- The hollow output of a small geared drive that aims a satellite's dishes and tilts its wings.
- Datum: the output face, z = 0, rear negative. The driven part has a 14 mm bore and four M3 screws on a 26 mm circle, reaching up to 5 mm into the shaft.
- Two angular-contact bearings, 25 × 37 × 7 mm, sit from z = -11 to -25. Their inner rings must be clamped to set the preload.
- The gear's cup has an 11 mm bore, a flat boss at z = -25 and eight M3 screws on a 17 mm circle. A ground 0.5 mm shim lies in front of the boss.
- The housing is open to 37 mm in front of z = -9.5, and to 33 mm behind that.
- An 8 mm cable tube enters from the rear as far as z = -14.5. The way through must stay 6 mm wide.
- Peak torque 17 Nm; launch bends the output with about 27 Nm at its face. Vacuum, no seals.
- 1,800 a year.

Bearings, gear and load all centre on this piece, so it is turned, with the bearing seat and the tube's seat in one chucking. Stainless 303 cuts freely and needs no coating, which would spoil a tight seat.

The seat is 25.006 mm, a light press, and 13.5 mm long under 14 mm of bearings. The rings stand 0.5 mm proud, and the shim is ground 0.01 mm thinner than the measured gap, so the gear's boss nips them against the front shoulder. The preload itself is ground into the matched pair. Behind the seat a 10.98 mm pilot centres the gear's cup.

The front flange is 36 mm across, leaving 0.5 mm to the housing all round and behind: a narrow, crooked gap that keeps grease in without rubbing. At 17 Nm each front screw carries 327 N in shear. Launch bending can come from any side, and pulls hardest along a diagonal of the four: one screw then takes about 27,000/(2 × 13) = 1,040 N, or 206 MPa. The 6 mm bore widens to 8.06 mm at the rear, for bonding the tube.

The model, in CadQuery:

```python
"""Gimbal drive output shaft."""

from math import cos, radians, sin
import cadquery as cq

# A hollow stepper drive with a 100:1 strain-wave gear. Its output face is z = 0.
hub_d = 36
spigot_d = 14
bearing = "71805"
flex_pcd = 17
out_pcd = 26
out = 3
out_angles = (45, 135, 225, 315)
tube_d = 8
flex_pilot = 11

BEARINGS = {"71807": (35, 47, 7), "71805": (25, 37, 7), "6803": (17, 26, 5), "6801": (12, 21, 5), "708": (8, 22, 7)}
Z_NOSE = 3
Z_FACE = -9.5
Z_BEARING = -11
Z_RETAINER = -25
FLEX_ANGLES = range(0, 360, 45)
GRIP_FIT, SLIDE_FIT = 0.003, 0.01  # a side: bearings are tight on their shafts (k5) and slide in their housings (H7)
SHIM_T = 0.5  # the two shims of a drive are ground to its measured gaps, less 0.01, which nips the output pair's rings
Z_SHIM = Z_RETAINER + SHIM_T
PITCH = {2: 0.4, 3: 0.5, 4: 0.7, 5: 0.8, 6: 1, 8: 1.25, 14: 1, 16: 1.5, 20: 1.5, 24: 1}


def polar(r, angle):
    return r * cos(radians(angle)), r * sin(radians(angle))


def ring(pcd, angles):
    return [polar(pcd / 2, angle) for angle in angles]


def chamfered(points):
    """A closed outline; a third number at a corner is its chamfer."""
    outline = []
    for k, corner in enumerate(points):
        here = cq.Vector(*corner[:2])
        if len(corner) == 2:
            outline.append(tuple(corner))
            continue
        for other in (points[k - 1], points[(k + 1) % len(points)]):
            end = here + (cq.Vector(*other[:2]) - here).normalized() * corner[2]
            outline.append((end.x, end.y))
    return outline


def drilled(plane, spots, d, depth):
    return cq.Workplane(plane).pushPoints(spots).circle(d / 2).extrude(-depth)


def tapped(plane, spots, d, depth):
    """A blind thread, with the tap drill three pitches deeper."""
    return drilled(plane, spots, d, depth).union(drilled(plane, spots, d - PITCH[d], depth + 3 * PITCH[d]))


def under(z=0.0):
    """Faces down at height z."""
    return cq.Plane(origin=(0, 0, z), xDir=(1, 0, 0), normal=(0, 0, -1))


def output_profile():
    """The pilot at its rear end centres the flexspline."""
    seat, end, pilot = BEARINGS[bearing][0] / 2, Z_SHIM, flex_pilot / 2 - SLIDE_FIT
    return [(tube_d / 2 + 0.03, Z_RETAINER - 2.5, 0.3), (pilot, Z_RETAINER - 2.5, 0.3), (pilot, end), (seat + GRIP_FIT, end, 0.5), (seat + GRIP_FIT, Z_BEARING), (seat + 1.5, Z_BEARING), (seat + 1.5, Z_FACE + 0.5), (hub_d / 2, Z_FACE + 0.5, 0.3), (hub_d / 2, 0, 0.3),
            (spigot_d / 2 - 0.02, 0), (spigot_d / 2 - 0.02, Z_NOSE, 0.5), (tube_d / 2 - 1, Z_NOSE, 0.5), (tube_d / 2 - 1, end + 10), (tube_d / 2 + 0.03, end + 10)]


result = (
    cq.Workplane("XZ")
    .polyline(chamfered(output_profile()))
    .close()
    .revolve(360, (0, 0, 0), (0, 1, 0))
    .cut(tapped(cq.Plane.XY(), ring(out_pcd, out_angles), out, 6))
    .cut(tapped(under(Z_SHIM), ring(flex_pcd, FLEX_ANGLES), 3, 6.5))
)
```
